At the rim of a hanging mock-up, the main switch and a fuse need an upright panel between two decks 28 mm apart. The panel's outer face stands 133 mm from the hanging axis; two M2.5 screws come down through the upper deck at 125 mm, 19.5 mm either side of the centre line, straddling a 22 mm wide opening in that deck. A rocker switch snaps into a 19.3 x 12.9 mm cutout and has a 21 x 15 mm rim. The fuse holder snaps into a 12.7 mm hole and has a 14.5 mm cap; both grip sheet of about 1.5 mm. A thumb presses with up to 20 N, indoors, and one bracket is made per year.

Both bought units snap into sheet, so the panel is sheet metal: 5052-H32 aluminium, 1.52 mm thick, which bends well. It is laser cut with its cutouts and bent once into an L, at 1.6 mm inside radius.

The panel hangs 26 mm down, 2 mm clear of the lower deck. Switch and fuse sit side by side with their centres 15.5 mm below the upper deck, which leaves 4 mm of sheet under the switch. The web between their openings is 6.5 mm.

At 48 mm wide, the bracket has more than 4.5 mm outside each opening and carries its screws beyond the opening in the deck. The flange is 16 mm deep with the screws in its middle, so their nuts clear the bend by 2 mm.

A 20 N press, 15.5 mm below the deck, puts 310 N mm into the bend. Over 48 x 1.52² / 6 = 18.5 mm³ that is 17 MPa.

The model, in CadQuery:

```python
"""Switch bracket. Hangs under the upper deck; the origin is on the outside of its bend's corner."""

import cadquery as cq

CLEAR = {2.5: 2.9, 3: 3.4, 4: 4.5, 8: 8.4}  # clearance holes
SHEET_T, SHEET_R = 1.52, 1.6  # the sheet's thickness, and the inside radius of its bend
BRACKET_SCREWS = [(-125, side * 19.5) for side in (-1, 1)]
BRACKET_X, BRACKET_W, BRACKET_FLANGE, BRACKET_H, BRACKET_T, BRACKET_R = -133, 48, 16, 26, SHEET_T, SHEET_R
PANEL_DROP = 15.5
SWITCH_Y = -9.5
SWITCH_CUTOUT = (19.3, 12.9)
FUSE_Y = 13
FUSE_HOLE = 12.7


t = BRACKET_T
bracket = (
    cq.Workplane("XZ")
    .polyline([(0, 0), (0, -BRACKET_H), (t, -BRACKET_H), (t, -t), (BRACKET_FLANGE, -t), (BRACKET_FLANGE, 0)])
    .close()
    .extrude(BRACKET_W / 2, both=True)
    .edges(cq.selectors.NearestToPointSelector((0, 0, 0)))
    .fillet(BRACKET_R + t)
    .edges(cq.selectors.NearestToPointSelector((t, 0, -t)))
    .fillet(BRACKET_R)
)
bracket = (
    bracket.copyWorkplane(cq.Workplane("XY"))
    .pushPoints([(x - BRACKET_X, y) for x, y in BRACKET_SCREWS])
    .hole(CLEAR[2.5], t)
)
bracket = bracket.cut(
    cq.Workplane("YZ")
    .moveTo(SWITCH_Y, -PANEL_DROP)
    .rect(*SWITCH_CUTOUT)
    .moveTo(FUSE_Y, -PANEL_DROP)
    .circle(FUSE_HOLE / 2)
    .extrude(t)
)

result = bracket
```
